Inside a sealed, greased wheel hub, three planet pinions drive this internal gear, which turns the wheel with up to 40 N m. The pinions have 19 teeth of module 0.7 and a 20° pressure angle, and run on a 31.5 mm radius about the wheel axis; measured inward from the hub cover's seat face, their teeth reach 11 mm, where larger wheels begin. The cover centres the gear in a 102 mm bore, 3 mm deep, and holds it by six M4 screws on a 94 mm circle that come through from outside; 200 gears are needed a year.

The pinions' orbit fixes the tooth count: 2 x 31.5 / 0.7 + 19 = 109. At 40 N m the pitch radius of 38.15 mm carries 1,050 N, or 350 N a pinion if they share evenly. Over a 10 mm face that is a light load for 42CrMo4 at about 30 HRC. I turn it from hollow bar in that state and broach the teeth, with no later heat treatment to distort a thin ring.

Ten millimetres of width leaves 1 mm to the larger wheels. The teeth rise only 0.8 module from the pitch line, which keeps 0.3 mm between their tips and the pinions' roots.

The outside is 101.9 mm, an easy fit in the cover's bore. Six M4 threads run right through the rim and carry 40 N m / 47 mm / 6 = 142 N each. About 6 mm of steel stays between them and the tooth roots.

The part in build123d (millimetres):

```python
"""Ring gear. The cover's seat face is at z = 118, and inward is down the z axis."""

import math
from build123d import *

MODULE = 0.7
BACKLASH = 0.06
RING = 109
RING_Z = 108
GEAR_END = 118
RING_D = 102
RING_PCD = 94
DOWN = (Align.CENTER, Align.CENTER, Align.MAX)
ABOVE = (0, 0, 1)


def polar(r, angle):
    return r * math.cos(math.radians(angle)), r * math.sin(math.radians(angle))


def bolt_circle(d, count, start=0, z=0):
    return [Pos(*polar(d / 2, start + 360 * k / count), z) for k in range(count)]


def chamfered(section):
    """The (radius, z) points of a turned section that is given as (diameter, z) or (diameter, z, chamfer)."""
    plain, points = [Vector(c[0] / 2, c[1]) for c in section], []
    for k, corner in enumerate(section):
        here, beside = plain[k], (plain[k - 1], plain[(k + 1) % len(plain)])
        points += [here + (p - here).normalized() * corner[2] for p in beside] if len(corner) > 2 else [here]
    return [(p.X, p.Y) for p in points]


def half_section(section):
    with BuildSketch(Plane.XZ) as sketch:
        Polygon(*chamfered(section), align=None)
    return sketch.sketch


def drill(places, d, depth):
    """Plain holes from each place down its z axis; at a thread's diameter they are tapped through."""
    with Locations(*places):
        Cylinder(d / 2, depth, align=DOWN, mode=Mode.SUBTRACT)


def tooth_flank(teeth, addendum, dedendum, backlash):
    """Root, foot, middle and tip of a 20 degree involute flank, as radius and angle from the tooth's centre line."""
    pitch = MODULE * teeth / 2
    base = pitch * math.cos(math.radians(20))

    def angle(r):
        pressure = math.acos(min(base / r, 1))
        return math.degrees((math.pi * MODULE / 2 - backlash) / (2 * pitch) + math.tan(math.radians(20)) - math.radians(20) - math.tan(pressure) + pressure)

    root, tip = pitch - dedendum * MODULE, pitch + addendum * MODULE
    return [(r, angle(r)) for r in (root, max(root, base), (max(root, base) + tip) / 2, tip)]


def gear(teeth, z, addendum=1, dedendum=1.25, backlash=BACKLASH):
    """A spur gear's outline at height z, with a tooth on the x axis."""
    root, foot, middle, tip = tooth_flank(teeth, addendum, dedendum, backlash)
    step, edges = 360 / teeth, []
    for at in (k * step for k in range(teeth)):
        for side in (-1, 1):
            edges.append(Edge.make_three_point_arc(*(polar(r, at + side * a) for r, a in (foot, middle, tip))))
            if foot != root:
                edges.append(Edge.make_line(*(polar(r, at + side * a) for r, a in (root, foot))))
        edges.append(Edge.make_three_point_arc(*(polar(tip[0], at + a) for a in (-tip[1], 0, tip[1]))))
        edges.append(Edge.make_three_point_arc(*(polar(root[0], at + a) for a in (root[1], step / 2, step - root[1]))))
    return Pos(0, 0, z) * Face(Wire(edges))


RING_GEAR = [(MODULE * (RING - 1.6), RING_Z, 0.3), (RING_D - 0.1, RING_Z, 0.5), (RING_D - 0.1, GEAR_END, 0.5), (MODULE * (RING - 1.6), GEAR_END)]  # short teeth clear the pinions' roots

with BuildPart() as part:
    revolve(half_section(RING_GEAR), Axis.Z)
    extrude(gear(RING, RING_Z, 1.25, 1, -BACKLASH), GEAR_END - RING_Z, dir=ABOVE, mode=Mode.SUBTRACT)
    drill(bolt_circle(RING_PCD, 6, 30, GEAR_END), 4, GEAR_END - RING_Z)

result = part.part
```
